In a powered leg joint, a 24 mm thick lever swings between two ball bearings 25 x 47 x 12 mm. Taking the lever's middle plane as datum, the bearings' inner faces lie 23.8 mm and their outer faces 35.8 mm to each side. The axle carries the lever in both bearings and turns with it: the lever's 25.02 mm bore slides over the axle, and an M5 set screw in its hub, at the datum, clamps the two together. From one side, an angle sensor's 5.98 mm shaft reaches in to 18 mm from the datum and must turn with the axle without slip; a 4 mm access hole in a spacer beside the lever gives a screwdriver its way in, 20 mm from the datum. The drive loads the lever with up to 4.8 kN, in bursts. Indoors, 240 a year.

Both bearings need a tight, round seat, so the axle is turned from 303 stainless, which cuts freely and needs no coating on a fitted surface. Its diameter is 25.01 mm over the whole length: a light press in the bearings, with no shoulders.

It is 70.6 mm long and ends 0.5 mm inside each bearing's outer face, so nothing rubs on the sensor. Chamfers of 0.5 mm start it into the rings.

A 6 mm bore takes the sensor's shaft. It runs right through, so it can be drilled and reamed in one pass. An M3 thread crosses one wall 20 mm from the middle, under the access hole, and its set screw grips the shaft.

The bore costs almost no strength. With 4.8 kN spread over the lever's width, the middle sees 57 N·m, or 37 MPa. At the M3 hole the moment is less than half of that.

The model, in CadQuery:

```python
"""Joint axle. A set screw holds the potentiometer's shaft in its bore."""

import cadquery as cq

PLATE_IN = 27
AXLE_D = 25
POT_CLAMP = 20
JOINT_WIDE = 12
SNAP_FACE = 3.18

r, half = AXLE_D / 2 + 0.005, PLATE_IN - SNAP_FACE + JOINT_WIDE - 0.5  # k6

screw_hole = cq.Workplane("YZ", origin=(0, 0, POT_CLAMP)).circle(3 / 2).extrude(AXLE_D)

result = (
    cq.Workplane("XY")
    .cylinder(2 * half, r)
    .edges("%CIRCLE")
    .chamfer(0.5)
    .faces(">Z")
    .workplane(origin=(0, 0, 0))
    .hole(2 * 3)
    .cut(screw_hole)
)
```
